This part connects a wafer robot's swing reducer to the tubular mast above it, and passes on up to 34 N m of turning torque, the weight of mast and arm, about 10 kg, and a tilting moment of some 45 N m when a buffer stops the robot. Measured upwards from the reducer's output face, which is 54 mm across, the reducer offers a pilot 18.96 mm in diameter and 4 mm high, with cables rising through its 15 mm bore, and four M5 threads, 10 mm deep, on a 40 mm circle; the mast's lower end is level with that face, is bored to 140 mm for a height of 12 mm up to a shoulder 1 mm wide that has to rest on this part, and has three radial holes for M4 × 12 screws through its 5 mm wall, 6 mm up and 120° apart. Twenty a year are needed, for clean air at 20 to 25 °C.

The mast has to run true to the reducer, so this is a plain turned disc of 6061-T6 whose two diameters do the centring. The 19 mm bore fits the reducer's pilot with 0.04 mm of play and lets the cables through; the outside, 139.96 mm, fits the mast's bore with the same play.

The disc is 12 mm thick, so the mast's shoulder rests on its top while the tube's end stays level with its underside. That also leaves 4 mm of metal above and below each of the three M4 threads in the rim.

Four M5 × 20 screws reach 8 mm into the reducer. Tightened to about 4.9 kN each, they hold 4 × 4900 × 0.15 × 0.02 = 59 N m by friction, against the 34 N m asked. When the mast tilts about the output's rim, the farthest screw sees at most 45 / 0.047 = 960 N, well below its preload.

CAD program (CadQuery, mm):

```python
"""Mast foot. The reducer's output face lies at z = 420, and z points up the mast's axis."""

import cadquery as cq

M4_PITCH = 0.7
M5_CLEAR = 5.5
LEAD_IN = 0.5  # chamfer on the edges of the bore and the outside
SWING_Z = 400
GEAR_OUT = 20
GEAR_OUT_SCREWS_D, GEAR_PILOT = 40, 19  # circle of the M5 screws, which hold 59 N m by friction; bore for the reducer's pilot
MAST_D = 150
MAST_WALL = 5
MAST_Z = SWING_Z + GEAR_OUT
MAST_SCREW_Z, MAST_SCREW_ANGLES = MAST_Z + 6, (90, 210, 330)
MAST_SCREW_LENGTH = 12
FOOT_HEIGHT = 12


def mast_thread(angle):
    """Blind holes are tapped 1.5 pitches past the tip and drilled 2 further."""
    depth = MAST_SCREW_LENGTH - MAST_WALL + 1.5 * M4_PITCH
    mouth = cq.Workplane("YZ", origin=(MAST_D / 2 - MAST_WALL, 0, MAST_SCREW_Z))
    thread = mouth.circle(4 / 2).extrude(-depth)
    drill = mouth.circle((4 - M4_PITCH) / 2).extrude(-(depth + 2 * M4_PITCH))
    return thread.union(drill).rotate((0, 0, 0), (0, 0, 1), angle)


foot = (
    cq.Workplane("XY", origin=(0, 0, MAST_Z))
    .circle(MAST_D / 2 - MAST_WALL - 0.02)
    .circle(GEAR_PILOT / 2)
    .extrude(FOOT_HEIGHT)
    .faces("|Z")
    .edges()
    .chamfer(LEAD_IN)
    .faces(">Z")
    .workplane(origin=(0, 0, 0))
    .polarArray(GEAR_OUT_SCREWS_D / 2, 0, 360, 4)
    .hole(M5_CLEAR)
)

for angle in MAST_SCREW_ANGLES:
    foot = foot.cut(mast_thread(angle))

result = foot
```
